- One of four planet gears in the last stage of a conveyor drum's gearbox. It passes torque from a central sun to the ring gear that turns the drum.
- Sun: 20 teeth, 30 mm from this gear's axis. Ring: 60 teeth. Both are module 1.5, 20°, in glass-filled polyamide, with teeth thinned for 0.25 mm of backlash per mesh.
- It turns at 65 rpm on a fixed, hardened 8 mm pin.
- Datum: the flat face of a turning carrier at one end. Thrust pads, 16.6 mm across, stand 31.4 mm away at the other.
- Moulding draft of 0.5° widens the ring's tooth gaps away from the datum, and thins the sun's teeth likewise. Contact is wanted over the whole width.
- Tooth load 176 N, reversed between sun and ring; 440 N when the belt jams.
- Splashed with mineral oil, up to 80 °C.
- 80,000 a year, four per drum.

Tooth strength in warm oil sets the width. On a 30 mm face the bending stress is 176/(30 × 1.5 × 0.32) = 12 MPa, and about 31 in a jam. Acetal yields near 33 MPa at 80 °C, so the jam comes close and needs testing. An 8 mm face would reach 46 MPa in normal running.

Acetal runs well against plain polyamide and on a steel pin, and the volume suits injection moulding. The glass in the sun and ring can wear its teeth, even in oil, so tooth wear needs an endurance test. The 20 teeth thicken by 0.5° away from the datum, to match the drafted ring and sun.

A solid gear would be about 9 mm thick between bore and tooth roots and would sink as it cooled. So a 3.4 mm rim and a 2.3 mm hub are joined by a 2.5 mm web and six 1.5 mm spokes.

The bore is 8.15 mm at its middle and opens slightly toward both ends, where the cores draw out. Grooves carry oil along the pin. A 1 mm collar keeps the teeth off the turning carrier, and the total length of 31 mm leaves 0.4 mm of play.

CAD program (FreeCAD, mm):

```python
"""Output planet. z = 0 is the collar's end, 0.2 mm from the datum, with the play halved between both ends.
Stations are distances along the drum; the datum's is STAGE_AT[-1]."""

import FreeCAD as App
import Part
from FreeCAD import Vector
from math import acos, asin, cos, degrees, pi, radians, sin, tan

SHELL_L = 340
RIM_L = 11
HUB_L = 26
DRAFT = 0.6
WIDTH = SHELL_L + 2 * RIM_L
NECK_L = 18
MODULE = 1.5
TEETH = 20
FACES = 8, 12, 30  # wider from stage to stage, as the torque grows
AXLES = (6, 16), (6, 20), (8, 45)  # ISO 8734 hardened pins on which the planets turn
PRESSURE_ANGLE, BACKLASH, GEAR_DRAFT = 20, 0.25, 0.5
AXLE_PLAY = 0.15
END_PLAY = 0.4
COLLAR, COLLAR_D, RIM_BORE, WEB_T, SPOKES, SPOKE_T, OIL_WAY = 1, 12.8, 19.6, 2.5, 6, 1.5, 0.7  # planets
CARRIER_T = 10
ANCHOR_T = 6.5
STAGES = len(FACES)
STAGE_L = [COLLAR + face + END_PLAY for face in FACES]
ANCHOR_AT = WIDTH - HUB_L - 2 - NECK_L - ANCHOR_T
STAGE_AT = [ANCHOR_AT - sum(STAGE_L[k:]) - (STAGES - 1 - k) * CARRIER_T for k in range(STAGES)]
PLANET_AT = [z + END_PLAY / 2 for z in STAGE_AT]
ORIGIN, AXIS = Vector(0, 0, 0), Vector(0, 0, 1)


def polar(r, angle, z=0):
    return Vector(r * cos(radians(angle)), r * sin(radians(angle)), z)


def lean(depth, angle=DRAFT):
    return depth * tan(radians(angle))


def around(count, first=0):
    return [first + 360 * k / count for k in range(count)]


def gear_outline(teeth, grown, z):
    """Involute teeth, the first on +x, grown all round by so much."""
    addendum, dedendum, thinning = 0.9, 1.2, BACKLASH / 2
    pitch_r = MODULE * teeth / 2
    base_r = pitch_r * cos(radians(PRESSURE_ANGLE))
    tip_r, root_r = pitch_r + addendum * MODULE + grown, pitch_r - dedendum * MODULE + grown

    def involute(r):
        return tan(acos(base_r / r)) - acos(base_r / r)

    half = (pi * MODULE / 2 - thinning) / (2 * pitch_r) + involute(pitch_r) + grown / base_r
    flank = [(r, degrees(half - involute(r))) for r in (base_r, (base_r + tip_r) / 2, tip_r)]
    step = 360 / teeth
    rising, falling = [polar(r, -t, z) for r, t in flank], [polar(r, t, z) for r, t in reversed(flank)]
    tooth = [
        Part.Arc(*rising).toShape(),
        Part.Arc(rising[-1], Vector(tip_r, 0, z), falling[0]).toShape(),
        Part.Arc(*falling).toShape(),
        Part.Arc(falling[-1], polar(root_r, step / 2, z), polar(base_r, step - flank[0][1], z)).toShape(),
    ]
    return Part.Wire([edge.rotated(ORIGIN, AXIS, a) for a in around(teeth) for edge in tooth])


def swell(station):
    """The ring gear's draft widens its gaps toward the output. The planets' teeth thicken with them and the suns' thin, so all flanks bear over the whole face."""
    return lean(station - STAGE_AT[-1], GEAR_DRAFT)


def gear_body(teeth, station, length):
    """Drafted teeth that begin at this station."""
    return Part.makeLoft([gear_outline(teeth, swell(station + z), z) for z in (0, length)], True, True)


def pocket_outline(shrunk, z):
    """The gap between two spokes, shrunk all round by so much."""
    outer, inner, side = RIM_BORE / 2 - shrunk, COLLAR_D / 2 + shrunk, SPOKE_T / 2 + shrunk
    a, b = degrees(asin(side / outer)), degrees(asin(side / inner))
    step = 360 / SPOKES
    p1, p2 = polar(outer, a, z), polar(outer, step - a, z)
    p3, p4 = polar(inner, step - b, z), polar(inner, b, z)
    return Part.Wire([
        Part.Arc(p1, polar(outer, step / 2, z), p2).toShape(),
        Part.LineSegment(p2, p3).toShape(),
        Part.Arc(p3, polar(inner, step / 2, z), p4).toShape(),
        Part.LineSegment(p4, p1).toShape(),
    ])


stage = 2

face, bore = FACES[stage], (AXLES[stage][0] + AXLE_PLAY) / 2
length, deep = COLLAR + face, (face - WEB_T) / 2
narrowing = lean(deep, 0.8)

planet = gear_body(TEETH, PLANET_AT[stage] + COLLAR, face)
planet.translate(Vector(0, 0, COLLAR))
planet = planet.fuse(Part.makeCylinder(COLLAR_D / 2, COLLAR))

cuts = []
for mouth, floor in (COLLAR, COLLAR + deep), (length, length - deep):
    pocket = Part.makeLoft([pocket_outline(0, mouth), pocket_outline(narrowing, floor)], True, True)
    cuts += [pocket.rotated(ORIGIN, AXIS, a) for a in around(SPOKES)]

# grooves lead oil to the pin
lower = Part.makeCone(OIL_WAY, OIL_WAY - narrowing, deep, Vector(-bore, 0, COLLAR))
upper = Part.makeCone(OIL_WAY - narrowing, OIL_WAY, deep, Vector(-bore, 0, length - deep))
cuts += [lower.rotated(ORIGIN, AXIS, a) for a in around(2, 60)]
cuts += [upper.rotated(ORIGIN, AXIS, a) for a in around(2, -60)]

# the bore widens to both ends; the seams of its cones fall in the grooves
cuts += [
    Part.makeCone(bore + lean(COLLAR + deep), bore, COLLAR + deep).rotated(ORIGIN, AXIS, 60),
    Part.makeCylinder(bore, WEB_T, Vector(0, 0, COLLAR + deep)),
    Part.makeCone(bore, bore + lean(deep), deep, Vector(0, 0, length - deep)).rotated(ORIGIN, AXIS, -60),
]

result = planet.cut(cuts).removeSplitter()
Part.show(result)
```
